- The robot's dark front cover carries a red marker on each side, so that guests see which way it faces.
- Each marker sits in a recess with a flat floor. Datum: the middle of that floor.
- The recess is a parallelogram, 54.5 mm long and 19.5 high, whose top edge is shifted 10 mm outward against the bottom edge. Its corners have a 3.25 mm radius.
- The cover is curved, so the recess is only 0.9 to 2 mm deep. The marker must stand proud all round, so that no dirt gathers in a sunk edge.
- The recess on the other side is the mirror image.
- No load except a cloth and the odd knock. Indoors, wiped daily with mild cleaner.
- 6,000 a year, both sides together.

This is a flat red plate, so I cut it from 3 mm acrylic sheet by laser. The colour goes right through, and the cut leaves a clear edge, which matters because the edge shows.

The outline is 54 × 19 mm with the same 10 mm slant and 3 mm corners. On the recess floor that leaves 0.25 mm along the top and bottom for differences between the parts, but only 0.15 mm at the two sharp corners, because the plate makes its 10 mm slant over a slightly smaller height than the recess. At 3 mm it stands at least 1 mm proud, even where the recess is deepest.

Both faces are plain and parallel, with no step or chamfer. Turned over, the same piece therefore fits the mirrored recess, and one part serves both sides. It is bonded to the recess floor, so it needs no holes, which would be starting points for cracks in acrylic.

The part in FreeCAD (millimetres):

```python
"""Front lens, as it lies on the robot's left: X outward, Y up, Z out of the recess.
The origin is the middle of the plate, 1.5 mm above the recess floor."""

import FreeCAD as App
import Part
from FreeCAD import Vector

LENS_SIZE = (54, 19)
LENS_SKEW = 10
LENS_T = 3

w, h = LENS_SIZE[0] / 2, LENS_SIZE[1] / 2
skew = LENS_SKEW / 2
z = -LENS_T / 2

corners = [
    Vector(-w - skew, -h, z),
    Vector(w - skew, -h, z),
    Vector(w + skew, h, z),
    Vector(-w + skew, h, z),
]
outline = Part.makePolygon(corners + corners[:1])
plate = Part.Face(outline).extrude(Vector(0, 0, LENS_T))

upright = [e for e in plate.Edges if e.BoundBox.ZLength > LENS_T / 2]
result = plate.makeFillet(3, upright)
Part.show(result)
```
